- One of two uprights that carry the hinge of a stencil clamp and set its height.
- Heights count from the top of the base's deck, which is 3 mm thick and has a reamed 22 mm hole.
- Below it, the floor of a 21.2 mm seat, 1 mm deep, lies at -41 mm. An M8 screw comes up through it and enters 14 mm.
- A hinge block, 30 mm high, is clamped between two round nuts. Each nut stands 25.5 mm outside the block.
- The block's centre must be adjustable from 65 to 145.5 mm, by hand, in small steps.
- Side load at the block's centre: 25 N. It may move 0.02 mm at most.
- Indoors, with paste and alcohol about.
- 1,200 needed a year.

Stiffness decides the diameter and the pitch. An M22 x 1.5 thread has a 20.2 mm core. With 25 N at 145.5 mm it bends 25 × 145.5³ / (3 × 206,000 × 8,100) = 0.0154 mm above the deck alone. The coarse M22 x 2.5, with its 18.9 mm core, would give 0.020, and M16 would give 0.075. One turn of the nuts is 1.5 mm. Their designer is asked for the same M22 x 1.5 thread.

The shank has 0.04 mm of play in the deck hole. Left loose there, it would bend too, from the foot up, and add 25 × (186.5³ - 145.5³) / (3 × 206,000 × 11,400) = 0.012 mm. With the coarse thread the block would then move 0.032 mm, which is 0.012 too much, and with the fine one still 0.027. So the shank is bonded into the deck hole with retaining compound, which leaves 25 × 145.5² × 41 / (3 × 206,000 × 11,400) = 0.0031 mm from below the deck. Together that is 0.0185 mm, within the 0.02 allowed. The compound sets after the M8 screw is tightened. It needs metal and not paint to hold on, so the base's designer is asked to keep paint out of the hole. On the shank's zinc it sets slowly, so activator is wiped on first.

At the highest setting asked for, the upper nut ends at 145.5 + 15 + 25.5 = 186 mm. The thread runs to 195, which leaves 9 in hand, and the whole piece is 236 long.

Below the deck the shank is plain, 21.96 across, so it stands in the reamed hole on a smooth face and not on thread crests. At the foot a 21 mm spigot, 3 long, drops into the seat. The two supports, about 40 mm apart, set it upright, and the M8 screw clamps it there, since the spigot has 0.2 mm of play in its seat. A short cone above the spigot leads the shank into the hole.

It is turned from free-cutting steel, as nearly all the work is threading, and zinc plated.

The part in FreeCAD (millimetres):

```python
"""Post. z = 0 is its foot, 41 below the top of the deck; DECK_Z and RAIL_Z count from the bench."""

import FreeCAD as App
import Part
from FreeCAD import Vector

EDGE = 0.5  # usual chamfer
PLAY = 0.04  # running and slip fits, off the shaft
M8 = 8
DECK_Z = 103
BASE_H = 48
PLATE = 8
RAIL_Z = DECK_Z - BASE_H
RAIL_TOP = RAIL_Z + PLATE
POST_D = 22  # threaded M22 x 1.5 above the deck
POST_L = 236
POST_CHAMFER = 1.5
POST_SEAT = 1
POST_TAP_L = 22
POST_FOOT_D, POST_FOOT_L = 21, 3  # the spigot that stands in the seat
POST_Z = RAIL_TOP - POST_SEAT
POST_PLAIN = DECK_Z - POST_Z  # the plain shank is bonded into the reamed deck hole

foot = Part.makeCylinder(POST_FOOT_D / 2, POST_FOOT_L)
# leads the shank into the deck hole
lead = Part.makeCone(POST_FOOT_D / 2, (POST_D - PLAY) / 2, EDGE, Vector(0, 0, POST_FOOT_L))
shank = Part.makeCylinder(
    (POST_D - PLAY) / 2,
    POST_PLAIN - POST_FOOT_L - EDGE,
    Vector(0, 0, POST_FOOT_L + EDGE),
)
upper = Part.makeCylinder(POST_D / 2, POST_L - POST_PLAIN, Vector(0, 0, POST_PLAIN))
post = foot.multiFuse([lead, shank, upper]).removeSplitter()

top = [e for e in post.Edges if abs(e.CenterOfMass.z - POST_L) < 0.01]
post = post.makeChamfer(POST_CHAMFER, top)
bottom = [e for e in post.Edges if abs(e.CenterOfMass.z) < 0.01]
post = post.makeChamfer(EDGE, bottom)
post = post.cut(Part.makeCylinder(M8 / 2, POST_TAP_L))

result = post
Part.show(result)
```
